Water under 16 bar tries to climb the stem of a gate valve, and this ring is the first thing to stop it; other seals lie above. It surrounds a 19.92 mm stainless stem that turns about 13 times a year each way and moves 0.25 mm along its axis. It sits in an epoxy-coated groove 27 mm in diameter and 5 mm high, and gets there from below through a mouth of 25 mm. Once in, it must stay without any other part. The groove is as-coated, so its size varies by a tenth or two. The medium is drinking water or sewage, up to 60 °C; tests go to 24 bar. Annual quantity: 5,000.

Since the groove is coated and not ground, a ring that relies on a fixed squeeze would be unsure. A U-ring open toward the water lets the pressure press its own lips outward, so it seals harder as pressure rises.

It is compression moulded in EPDM, which suits the water and is soft enough to fold through the 25 mm mouth. The body is 27 mm across and springs out behind the mouth, which holds it.

The lips stand out 0.4 mm each way, to 19.12 mm inside and 27.8 mm outside, so they touch stem and groove before there is any pressure. The hollow between them is half the ring's height, and the solid upper half backs it against the groove's roof. At 4.6 mm high, the ring has 0.4 mm to spare in the groove. A ridge on the mould's lower half forms the hollow.

CAD program (CadQuery, mm):

```python
"""Lower seal. A U-ring, open toward the water, whose lips stand out to press on the stem and the coated groove."""

import cadquery as cq

COAT = 0.25  # epoxy on every wetted face of body and bonnet; the iron is drawn without it and leaves it room
CUP_D = 27.5
CUP_W = 5.5
STEM_D = 20
PLAY = 0.08
GRIP = 0.4
SHAFT_D = STEM_D - PLAY

inner, outer, top = SHAFT_D / 2, CUP_D / 2 - COAT, CUP_W - 2 * COAT - 0.4

result = (
    cq.Workplane("XZ")
    .polyline([
        (inner - GRIP, 0),
        (inner + 0.9, 0),
        (inner + 1.2, top / 2),
        (outer - 1.2, top / 2),
        (outer - 0.9, 0),
        (outer + GRIP, 0),
        (outer, top),
        (inner, top),
    ])
    .close()
    .revolve(360, (0, 0, 0), (0, 1, 0))
)
```
